A tail control surface is turned directly by a small servo at its root. This piece supports that root and stops the shaft coupler from sliding off the servo. Datum: the servo's output axis, with z = 0 on the outer face of its lugs.

- Servo case: 30 x 10 mm, standing 7 mm above the lugs, with the axis 5 mm from one end.
- Two 2.2 mm tapping screws, 8 mm to one side of the axis and 28 mm to the other, also hold the servo. They are driven from above.
- Coupler: 9.5 mm across, from z 7.5 to 13.5, then a 6 mm shank that must turn freely.
- The control surface starts at z 20.
- Side load at the shank: a few newtons.
- No wider than the servo's 10 mm, as it sits above it in a well in the thin fairing at the fin's root. The well is 10.4 mm wide and 42 mm long, and ends 11 mm to one side of the axis (that of the nearer screw) and 31 mm to the other.
- Two per aircraft, 80 a year.

There is room only above the servo, and the only fixings are its own two screws. The piece becomes a small bridge: a foot on each lug, and an eye over the coupler. In sintered PA12 the shank can run directly in the nylon at these loads, so no bush is needed.

The eye fills z 13.7 to 19.7. That leaves 0.2 mm over the coupler, less than the spline's engagement, so the coupler cannot come off, and 0.3 mm under the control surface. Its hole is 6.25 mm for the 6 mm shank, and 6 mm long.

Each foot is 2.5 mm thick under its screw. Above it a slot 4.8 mm wide lets the head and the driver in, and leaves a cheek of 2.6 mm on each side as the leg. Over the long end of the case the bridge is only a 1.8 mm bar. The whole is 10 mm wide, like the servo, and 41.6 mm long, which leaves 0.2 mm at each end of the well.

CAD program (build123d, mm):

```python
"""Rudder bearing. Bridges the servo on its two screws, bears the ruddervator's root and keeps the coupler on the spline."""

from build123d import *

PIN_D = 6
THIN_SERVO = (30, 10, 23, 7, 5, (36, 0), 2.4, 6)
LUG = 2.5
RUDDER_COUPLER = (9.5, 6, 20)
RUDDER_ENDS = (4, 396)
RUDDER_SERVO = -16
C, LOW, HIGH = Align.CENTER, Align.MIN, Align.MAX
UP, DOWN = (C, C, LOW), (C, C, HIGH)
CUT = Mode.SUBTRACT


def grid(across, along):
    """The corners of a hole pattern."""
    return [(i * across / 2, j * along / 2) for i in (1, -1) for j in ((1, -1) if along else (0,))]


def bore(places, diameter, depth, mode=CUT):
    """Holes, or with Mode.ADD bosses, down the z of each place."""
    with Locations(*places):
        Cylinder(diameter / 2, depth, align=DOWN, mode=mode)


def servo_holes(servo):
    length, _, _, _, shaft, (along, across), _, _ = servo
    return [(x, length / 2 - shaft + y) for y, x in grid(along, across)]


length, width, _, above, shaft, _, hole, _ = THIN_SERVO
aft, front, under, top = -shaft - 0.2, length - shaft + 0.2, above + RUDDER_COUPLER[1] + 0.7, RUDDER_ENDS[0] - RUDDER_SERVO - 0.3
foot, eye = 5.6, RUDDER_COUPLER[0] / 2 + 0.3
with BuildPart() as piece:
    with BuildSketch(Plane.YZ):
        Polygon((aft - foot, 0), (aft, 0), (aft, under), (eye, under), (eye, above + 0.2), (front, above + 0.2), (front, 0), (front + foot, 0), (front + foot, above + 2),
                (eye + 1, above + 2), (eye + 1, top), (aft, top), (aft - foot, under), align=None)
    extrude(amount=width / 2, both=True)
    with Locations(*[(x, y, LUG) for x, y in servo_holes(THIN_SERVO)]):
        Box(2 * hole, foot + 0.2, top, align=UP, mode=CUT)
    bore([(x, y, LUG) for x, y in servo_holes(THIN_SERVO)], hole, LUG)
    bore([(0, 0, top)], PIN_D + 0.25, top - under)

result = piece.part
```
